Inside a square tube, a toothed rack turns a pinion on an upright shaft. You design what backs the rack, keeps it from rolling, and gives the shaft's bearing housing something to screw to.

Datum: the shaft's axis and the tube's centreline. The tube is 67.6 mm wide inside and its roof lies from 33.8 to 35 mm up. The rack is 16 mm high, centred 10 mm up, with its back 29.5 mm to one side and its pitch line at 20.25 mm. It slides 64 mm. The piston rod pushes it 11 mm to the side of the axis, with 754 N; pressure angle 20°.

The Ø43.5 pinion drops in from above. The housing's Ø48 spigot reaches down to 31 mm, and its four M5 screws stand on 62 × 54 mm. An oil hole in the tube's side is 13 mm ahead of the axis, 10 mm up. One a year.

One milled block joins rack and pinion, so their spacing does not hang on a thin tube. It is 74 × 66 × 36.8 mm in 6061-T6, with 0.8 mm to spare on each side in the tube.

The roof plate is 13.8 mm thick. It takes a Ø48 seat for the spigot, a Ø45 hole for the pinion and 9 mm of M5 thread at four corners. Two 4 mm dowels, reamed together with the tube, fix its place.

Below it hangs a 10 mm leg with a groove for the rack. The teeth push the rack away with 754 × tan 20° = 274 N, and the rod pushes 9.25 mm off the pitch line, which tries to turn the rack with 7 N m. The groove's floor, 74 mm long, carries the first and most of the second. Its lips, 16.1 mm apart, stop the rack from rolling.

Hard anodising gives the aluminium a wearing surface, and a 4 mm hole through the groove's floor lets oil in.

CAD program (build123d, mm):

```python
"""Rack guide. A plate under the square tube's roof, with a grooved leg that backs the rack and keeps it from turning."""

from build123d import *

RUN = 0.05  # play between the rack and each face of its groove
DOWEL_PRESS = 0.03  # a dowel's tight hole under its size
PITCH = {4: 0.7, 5: 0.8, 6: 1, 8: 1.25, 10: 1.5}
SLIDE_W = 70
SLIDE_WALL = 1.2
OIL_HOLE_X, OIL_HOLE_D = 951, 4
DRIVE_Z = 10  # height of the rack's middle over the tube's centreline
TURRET_X = 938
RACK_H = 16
RACK_BACK = -29.5
GUIDE_L, GUIDE_W, GUIDE_LOW, GUIDE_ROOF, GUIDE_LIP = 74, 66, -3, 20, -23
GUIDE_DOWELS = 61
GUIDE_DOWEL_D = 4
PINION_BORE = 45
TURRET_SPIGOT, TURRET_SPIGOT_H, TURRET_SCREWS = 48, 4, (62, 54)
BASE = (Align.CENTER, Align.CENTER, Align.MIN)


def corners(length, width):
    return [(sx * length / 2, sy * width / 2) for sx, sy in ((1, 1), (-1, 1), (-1, -1), (1, -1))]


def drill(at, along, d, depth):
    with Locations(Plane(at, z_dir=along)):
        Cylinder(d / 2, depth, align=BASE, mode=Mode.SUBTRACT)


def tap(at, along, d, depth):
    """A blind thread with its core hole three pitches deeper."""
    drill(at, along, d, depth)
    drill(at, along, d - PITCH[d], depth + 3 * PITCH[d])


GUIDE_PINS = [(side * GUIDE_DOWELS / 2, 0) for side in (1, -1)]
GUIDE_TOP, GUIDE_SEAT, GUIDE_THREAD = SLIDE_W / 2 - SLIDE_WALL, SLIDE_W / 2 - TURRET_SPIGOT_H - 0.5, 9


def guide_outline():
    with BuildSketch() as outline:
        RectangleRounded(GUIDE_L, GUIDE_W, 3)
    return outline.sketch


GROOVE_H, GROOVE_FLOOR = RACK_H + 2 * RUN, RACK_BACK - RUN

rest = (Align.CENTER, Align.MIN, Align.CENTER)
with BuildPart() as guide:
    extrude(Plane.XY.offset(GUIDE_LOW) * guide_outline(), GUIDE_TOP - GUIDE_LOW)
    with Locations((0, GUIDE_LIP, (GUIDE_LOW + GUIDE_ROOF) / 2)):
        Box(GUIDE_L, GUIDE_W, GUIDE_ROOF - GUIDE_LOW, align=rest, mode=Mode.SUBTRACT)
    with Locations((0, GROOVE_FLOOR, DRIVE_Z)):
        Box(GUIDE_L, GUIDE_W, GROOVE_H, align=rest, mode=Mode.SUBTRACT)
    Hole(PINION_BORE / 2)
    drill((0, 0, GUIDE_SEAT), (0, 0, 1), TURRET_SPIGOT, GUIDE_TOP)
    drill((OIL_HOLE_X - TURRET_X, RACK_BACK, DRIVE_Z), (0, -1, 0), OIL_HOLE_D, GUIDE_W)
    for x, y in corners(*TURRET_SCREWS):
        tap((x, y, GUIDE_TOP), (0, 0, -1), 5, GUIDE_THREAD)
    for x, y in GUIDE_PINS:
        drill((x, y, GUIDE_ROOF), (0, 0, 1), GUIDE_DOWEL_D - DOWEL_PRESS, GUIDE_TOP)

result = guide.part
```
